A robot's forearm must turn 185° each way from its middle position and then stop solidly. A fixed stop and a pin alone would meet too early, so this loose piece works between them. Height zero is the reducer case's front face; angles are taken round the forearm's axis.

- Journal: the reducer's output, 109.98 mm across, turning with the forearm.
- Axial room: from 0 to the collar's face at 16. Radial room: 146 mm across.
- Fixed stop on the case: outer flanks at ±27°, radii 60.5 to 71.5, corners rounded to 3 mm in plan, top at 6. Screw heads elsewhere on the case end at −1.
- Pin in the collar: 8 mm across at radius 65, reaching from 16 down to 9; at 0° in the middle position.
- Torque at the stop: 210 N m. Greased, slow sliding.
- Quantity: 300 a year.

The piece is a ring that the pin drags after some free travel. A dog on its underside, opposite the pin and 12° wide, can turn 180 − 27 − 6 = 147° before it meets the stop. The pin must therefore have 185 − 147 = 38° free each way. With 3.5° for the pin's own radius, the notch spans ±41.5°.

At 210 N m the dog takes 210 / 0.066 = 3.2 kN. Between the stop's rounded corners it bears on 5 × 5.8 = 29 mm², which makes 110 MPa. C45 bears that without hardening. The ring is turned, then the notch and the relief beside the dog are milled.

The bore is 110.05 mm, a running fit. The ring is 15.6 mm thick, which leaves 0.4 mm of axial play, and 143 mm across. Its upper part passes 1 mm above the fixed stop. Below that only a 118 mm hub and the dog remain, so nothing else can touch the stop.

The part in CadQuery (millimetres):

```python
"""Stop ring. It floats, greased, on the reducer's output, between the case and the collar. The case's front face, the brief's height zero, is at z = 256 here."""

import math
import cadquery as cq


def polar(r, angle):
    return r * math.cos(math.radians(angle)), r * math.sin(math.radians(angle))


HD4_OUTPUT = 110  # diameter
HD4_FLANGE, HD4_FRONT = 250, 256  # heights along the joint's axis
COLLAR_WEB = (272, 284)
J4_RANGE = 180
STOP_PIN_D = 8
STOP_PIN_R = 65
J4_STOP, DOG_HALF = J4_RANGE + 5, 6  # degrees; the stop closes beyond the controller's range
ROLL_STOP_R = (60.5, 71.5)
ROLL_STOP_HALF = 27
ROLL_STOP_Z = (HD4_FLANGE, HD4_FLANGE + 6, HD4_FLANGE + 12)
RING_BORE, RING_HUB, RING_Z = HD4_OUTPUT + 0.05, 118, (HD4_FRONT + 0.2, ROLL_STOP_Z[2] + 1, COLLAR_WEB[0] - 0.2)
STOP_PIN_ANGLE = math.degrees(math.asin(STOP_PIN_D / 2 / STOP_PIN_R))
RING_TRAVEL = J4_STOP - 180 + ROLL_STOP_HALF + DOG_HALF


def arc_block(inner, outer, half, z0, z1, corner=3):
    """A block between two radii, `half` degrees to each side of +x, with rounded corners."""
    return (
        cq.Workplane("XY", origin=(0, 0, z0))
        .moveTo(*polar(inner, -half))
        .lineTo(*polar(outer, -half))
        .threePointArc((outer, 0), polar(outer, half))
        .lineTo(*polar(inner, half))
        .threePointArc((inner, 0), polar(inner, -half))
        .close()
        .extrude(z1 - z0)
        .edges("|Z")
        .fillet(corner)
    )


RING_NOTCH = arc_block(RING_HUB / 2 + 0.5, ROLL_STOP_R[1] + 6, RING_TRAVEL + STOP_PIN_ANGLE, RING_Z[1] - 1, RING_Z[2], 4.5)
RING_RELIEF = arc_block(RING_HUB / 2, ROLL_STOP_R[1] + 6, 180 - DOG_HALF, RING_Z[0], RING_Z[1], 4.5)

drag = (
    cq.Workplane("XY", origin=(0, 0, RING_Z[0]))
    .circle(ROLL_STOP_R[1])
    .circle(RING_BORE / 2)
    .extrude(RING_Z[2] - RING_Z[0])
    .faces("|Z")
    .edges()
    .chamfer(0.5)
    .cut(RING_NOTCH)
    .cut(RING_RELIEF)
)

result = drag
```
